Two of these blades make one clockwise rotor (seen from above) of a small camera quadcopter. Each swings freely on its own screw, so that it straightens in flight and folds for packing.

Requirements, from the pivot's axis and the motor's top face:

- Pivot 5.7 mm from the rotor's axis; the twin's pivot is 11.4 mm away.
- Screw: shoulder 2.7 mm in diameter and 4.6 mm high, head 5 mm across and 1 mm high. The blade must stay loose under it.
- A pair lifts 0.61 N at about 6,400 rpm for about 6.6 mN m, and 1.5 N at 10,000 rpm.
- The next rotor's axis is 208 mm from this one's.
- It should survive touching grass or a finger.
- Outdoors, dry, 0 to 40 °C.
- 400,000 a year.

Low torque at low speed calls for a large disc. The blade reaches 67.5 mm from its pivot, so the rotor is 146 mm across and keeps well clear of its neighbour.

Pitch falls from 27° near the root to 9° at the tip, because the tip meets the air faster. The chord is widest, 17.8 mm, at 24 mm from the pivot, and narrows to 5.2 mm at the tip. Thickness falls from 1.8 mm beside the hub to 0.7 mm, with edges of 0.5 mm that still fill.

PA6 suits this: it flows into thin sections and bends in a knock. At 400,000 a year it is injection moulded.

The round hub is 7 mm across, which leaves 4.4 mm to its twin. Its bore is 2.9 mm, and the screw's head sinks into a 5.2 mm recess. The web between is 4.4 mm thick under a 4.6 mm shoulder, so the tightened screw cannot clamp the blade.

The part in CadQuery (millimetres):

```python
"""Blade CW."""

import math
import cadquery as cq

PLAY = 0.2  # on the diameter, between the blade and its screw
HUB_D = 7
HUB_H = 5.3
END_PLAY = 0.1
SHOULDER_D = 2.7
SHOULDER_L = 4.6
BLADE_HEAD = (5, 1)
BLADE = [(2.2, 4.2, 18, 0, 3.3, 2.3), (5, 5.8, 24, 0, 3.5, 1.8), (8, 9.4, 27, -0.1, 3.6, 1.45), (11, 12.7, 26, -0.3, 3.6, 1.25), (14.5, 15.2, 24, -0.6, 3.5, 1.1),
         (19, 17, 21.5, -1, 3.3, 1), (24, 17.8, 19, -1.5, 3, 0.9), (30, 17.7, 16.5, -2, 2.7, 0.85), (37, 16.9, 14, -2.3, 2.4, 0.8), (44, 15.6, 12, -2.3, 2.2, 0.75),
         (50, 14.1, 10.5, -2.1, 2.2, 0.75), (55.5, 12.3, 10, -1.8, 2.3, 0.7), (60.5, 10.2, 9.5, -1.3, 2.4, 0.7), (64.5, 7.9, 9, -0.8, 2.5, 0.7),
         (67.5, 5.2, 9, -0.3, 2.7, 0.7)]
CAMBER, BLADE_LAND = 0.035, 0.5


def slope(angle):
    return math.tan(math.radians(angle))


def blade_line(row, share):
    """A point on a section's camber line, from the trailing edge (0) to the leading edge (1), and half the thickness there."""
    r, chord, pitch, ahead, height, thick = row
    along = (share - 0.5) * chord
    full = math.sqrt(4 * share ** 1.4 * (1 - share ** 1.4))
    return (cq.Vector(r, ahead + along * math.cos(math.radians(pitch)), height + along * math.sin(math.radians(pitch)) + CAMBER * chord * (4 * share * (1 - share) - 0.5)),
            cq.Vector(0, 0, (BLADE_LAND + (thick - BLADE_LAND) * full) / 2))


CHORD_SHARES = (0, 0.12, 0.3, 0.5, 0.7, 0.88, 1)

sections = []
for row in BLADE:
    line = [blade_line(row, share) for share in CHORD_SHARES]
    upper, lower = [p + t for p, t in line], [p - t for p, t in reversed(line)]
    sections.append(cq.Wire.assembleEdges([
        cq.Edge.makeSpline(upper, parameters=list(CHORD_SHARES)), cq.Edge.makeLine(upper[-1], lower[0]),
        cq.Edge.makeSpline(lower, parameters=list(CHORD_SHARES)), cq.Edge.makeLine(lower[-1], upper[0])]))

# the screw's bore, flared at the bottom, with the recess for its head
bore_r = (SHOULDER_D + PLAY) / 2
head_r = (BLADE_HEAD[0] + PLAY) / 2
screw_hole = (
    cq.Workplane("XZ")
    .polyline([(0, 0), (bore_r + 0.4 * slope(40), 0), (bore_r, 0.4), (bore_r, SHOULDER_L - END_PLAY),
               (head_r, SHOULDER_L - END_PLAY), (head_r, HUB_H + 1), (0, HUB_H + 1)])
    .close()
    .revolve(360, (0, 0, 0), (0, 1, 0))
)

result = (
    cq.Workplane("XY")
    .workplane(offset=END_PLAY)
    .circle(HUB_D / 2)
    .extrude(HUB_H)
    .union(cq.Workplane(obj=cq.Solid.makeLoft(sections)))
    .cut(screw_hole)
    .mirror("XZ")
)
```
